A small belt conveyor is driven through two equal gears, one on the motor's shaft and one on the roller's.
1. Shafts: 8 mm, parallel, 18 mm apart, turning at the same speed. Each has a flat 3.5 mm from its axis along the last 15 mm.
2. The motor's gear enters the closed case through a 22 mm bore. The roller's runs in a 23 mm bore, and a key reaches its set screw through a 4.5 mm hole in the case's top, centred 4.5 mm from the case's floor.
3. Between the motor's pilot and the case's floor there are 17 mm.
4. Torque: 1.5 N m running, 3 N m when the belt jams; 60 rpm.
5. The gears must come off for service, and are greased once, at assembly.
6. 200 a year.

Equal speed at 18 mm centres means an 18 mm pitch circle on both. Module 1 gives 18 teeth, just enough to avoid undercut at 20 degrees. The tips are 20 across, so the gear passes the 22 mm bore with 1 mm all round.

A jam puts 3 / 0.009 = 333 N on a tooth. With a face of 8 mm that is about 333 / (8 x 1 x 0.31) = 134 MPa at the root, which C45 carries. The teeth are induction hardened against wear, as nobody will grease them again.

A hub of 15 mm brings the length to 15, leaving 1 mm free at each end. It is smaller than the 15.5 mm root circle, so the hob runs out over it. An M3 set screw through the hub bears on the shaft's flat, and the gear slides off when it is loosened. Both hubs point to the case's floor, so the screw lies 1 + 3.5 = 4.5 mm from it, and the roller's is under the key's hole. That screw is the weak point at 3 N m and has to be tested.

The blank is turned and reamed, hobbed on its bore, hardened, and the bore then ground.

CAD program (FreeCAD, mm):

```python
"""Conveyor gear."""

import FreeCAD as App
import Part
from FreeCAD import Vector
from math import acos, cos, degrees, pi, radians, sin, tan

UP = Vector(0, 0, 1)
BACK = Vector(0, 1, 0)
LEAD_IN = 0.5
EDGE = 0.3
SEAT_PLAY = 0.02
BEARING_PRESS = 0.01
ROLLER_BEARING = (8, 16, 5)
BACKLASH = 0.1
SPUR_MODULE = 1
SPUR_TEETH = 18
SPUR_W = 8
SPUR_H = 15
SPUR_HUB = 15


def polar(radius, angle):
    return Vector(radius * cos(radians(angle)), radius * sin(radians(angle)), 0)


def turned(outside):
    """The profile is (radius, height), from the bottom up."""
    points = [(0, outside[0][1]), *outside, (0, outside[-1][1])]
    section = Part.makePolygon([Vector(r, 0, z) for r, z in points + points[:1]])
    return Part.Face(section).revolve(Vector(0, 0, 0), UP, 360)


def shaft(d, z0, z1, edge=LEAD_IN):
    return [(d / 2 - edge, z0), (d / 2, z0 + edge), (d / 2, z1 - edge), (d / 2 - edge, z1)]


def bore(d, z0, z1, edge=LEAD_IN):
    return [(d / 2 + edge, z0), (d / 2, z0 + edge), (d / 2, z1 - edge), (d / 2 + edge, z1)]


def gear_outline(module, teeth):
    """Involute teeth of 20 degrees, a gap centred on +x."""
    pitch = module * teeth / 2
    base, tip, root = pitch * cos(radians(20)), pitch + module, pitch - 1.25 * module
    involute = lambda r: degrees(tan(acos(base / r)) - acos(base / r))
    half = lambda r: degrees((pi * module / 2 - BACKLASH) / 2 / pitch) + involute(pitch) - involute(r)
    flank = [base, (base + tip) / 2, tip]
    edges = []
    for k in range(teeth):
        middle = 360 * (k + 0.5) / teeth
        rise = [polar(r, middle - half(r)) for r in flank]
        fall = [polar(r, middle + half(r)) for r in reversed(flank)]
        foot = polar(root, middle + half(base))
        edges += [
            Part.LineSegment(polar(root, middle - half(base)), rise[0]).toShape(),
            Part.Arc(*rise).toShape(),
            Part.LineSegment(rise[-1], fall[0]).toShape(),
            Part.Arc(*fall).toShape(),
            Part.LineSegment(fall[-1], foot).toShape(),
            Part.LineSegment(foot, polar(root, middle + 360 / teeth - half(base))).toShape(),
        ]
    return Part.Face(Part.Wire(edges))


JOURNAL_D = ROLLER_BEARING[0] + BEARING_PRESS / 2  # k5
SPUR_GRUB = (SPUR_W + SPUR_H) / 2


def make_conveyor_gear():
    gear = gear_outline(SPUR_MODULE, SPUR_TEETH).extrude(UP * SPUR_W)
    gear = gear.fuse(turned(shaft(SPUR_HUB, 0, SPUR_H))).removeSplitter()
    gear = gear.cut(turned(bore(JOURNAL_D + SEAT_PLAY, 0, SPUR_H, EDGE)))
    return gear.cut(Part.makeCylinder(3 / 2, SPUR_HUB, Vector(0, 0, SPUR_GRUB), BACK))


result = make_conveyor_gear()
Part.show(result)
```
